Four screws hold a steering servo to a model car's chassis. Each needs a cushion between screw and servo, so that knocks and vibration don't reach the plastic tabs directly.

- Tab: 3.5 mm thick, resting on the chassis plate, with a hole of 4.7 mm that has a narrow slot to the tab's end.
- Screw: M3, from above.
- Round the hole's axis on top of the tab: the servo's wall at 4.3 mm, a low rib at 4.2 mm, the next hole 10.2 mm away.
- The owner fits the cushions by hand, and they should stay on their screws while the servo is put in place.
- Mud, water, oil and grease.
- 400,000 a year, packed loose.

Rubber does the cushioning, and nitrile stands the oil and grease. At this number it is compression moulded, parted at the flange's top face, where the bush is widest.

The bush is a barrel with a flange. The flange, 7.2 mm across and 1.5 mm thick, lies on the tab under the screw's head. Its 3.6 mm radius stays 0.6 mm clear of the rib and 0.7 mm clear of the wall.

The barrel is 4.6 mm across, so it pushes into the 4.7 mm hole by hand. It reaches 3.3 mm into the 3.5 mm tab. Ending 0.2 mm short, it lets the tab and not the rubber rest on the plate. So the bush cushions only what comes through the screw; knocks that come up through the plate still reach the tab's underside. There the bush alone misses the brief. Each screw also needs a nitrile washer between tab and plate, 7.2 mm across and 1 mm thick, with a 2.9 mm bore so that it too stays on the screw. The tab then rests on the plate through rubber, and the screw must reach 1 mm further.

The bore is 2.9 mm, slightly tight on an M3 screw, so the bush stays on it. Stretched over the screw, the barrel grows to about 4.66 mm and still fits. The flange tapers by 6° towards the barrel, and its rim on that side and the barrel's end are rounded by 0.35 mm.

The part in CadQuery (millimetres):

```python
"""Mounting bush, drawn upside down: the flange's top face is on z = 0 and the barrel points up."""

import cadquery as cq

MOUNT_BUSH_FLANGE_D, MOUNT_BUSH_FLANGE_T, MOUNT_BUSH_FLANGE_TAPER = 7.2, 1.5, 6
MOUNT_BUSH_D, MOUNT_BUSH_H, MOUNT_BUSH_BORE = 4.6, 4.8, 2.9

flange = (
    cq.Workplane("XY")
    .circle(MOUNT_BUSH_FLANGE_D / 2)
    .extrude(MOUNT_BUSH_FLANGE_T, taper=MOUNT_BUSH_FLANGE_TAPER)
    .faces(">Z")
    .edges()
    .fillet(0.35)
)
barrel = (
    cq.Workplane("XY")
    .circle(MOUNT_BUSH_D / 2)
    .extrude(MOUNT_BUSH_H)
    .faces(">Z")
    .edges()
    .fillet(0.35)
)
bush = flange.union(barrel).faces(">Z").workplane().hole(MOUNT_BUSH_BORE)

result = bush
```
